A tracked robot's hull has a 3 mm floor and 6 mm side plates that meet at a right angle. This part joins them along the lower edge, one on each side; 40 are needed a year.

- Lengths are measured forward from the hull's rear edge. M5 screws come through the side plate at 6, 167 and 232 mm, 7.5 mm above the floor.
- M5 screws come up through the floor at 24.5, 69.5, 114.5 and 202 mm, 7.5 mm in from the side plate.
- The first three floor screws also hold an outside step. Each may pull down with 1,600 N, and the side screws pass this on.
- A 15 mm square door post stands on its rear end, with its foot 15 mm above the floor. The door's foam seal lands on the same end.
- A bearing flange leaves room for 265 mm of length.
- The seams are bedded in sealant and get wet outside.

Seven screws from two directions need thread depth in both, and the door post fixes the height at 15 mm. A 15 mm square bar of 6061 answers both. A folded 3 mm flange would offer fewer than four turns of an M5 thread.

The bar is sawn to 244 mm. That reaches 12 mm past the foremost side screw and stays clear of the bearing flange. Its rear end is flush with the hull's edge, so that the door's seal has a flat land.

All seven holes are tapped M5 right through on the bar's centre lines. The two rows never meet: the closest pair is 18.5 mm apart. A step screw with 11 mm in the thread loads it with about 1,600 / (π × 4.5 × 11) = 10 MPa in shear, which is little for this alloy.

Sawing and a drill jig are all it takes, and the same bar fits left and right.

CAD program (CadQuery, mm):

```python
"""Corner bar.

x runs rearward from the robot's front axle, so the hull's rear edge lies at x = 292; y and z are 0 on the bar's centre line, with z up.
"""

import cadquery as cq

WHEELBASE = 445
REAR_X = 292
BAR = 15
CORNER_BAR_X = 48
CORNER_SCREWS_X = (60, 125, 286)
FLOOR_SCREW_X = 90
STEP_X = WHEELBASE / 2
STEP_SCREWS_X = (-45, 0, 45)


def drill(plane, d, places):
    return cq.Workplane(plane).pushPoints(places).circle(d / 2).extrude(BAR, both=True)


CORNER_FLOOR_X = [FLOOR_SCREW_X, *[STEP_X + x for x in STEP_SCREWS_X]]

bar = (
    cq.Workplane("YZ")
    .workplane(offset=CORNER_BAR_X)
    .rect(BAR, BAR)
    .extrude(REAR_X - CORNER_BAR_X)
    .cut(drill("XZ", 5, [(x, 0) for x in CORNER_SCREWS_X]))
    .cut(drill("XY", 5, [(x, 0) for x in CORNER_FLOOR_X]))
)

result = bar
```
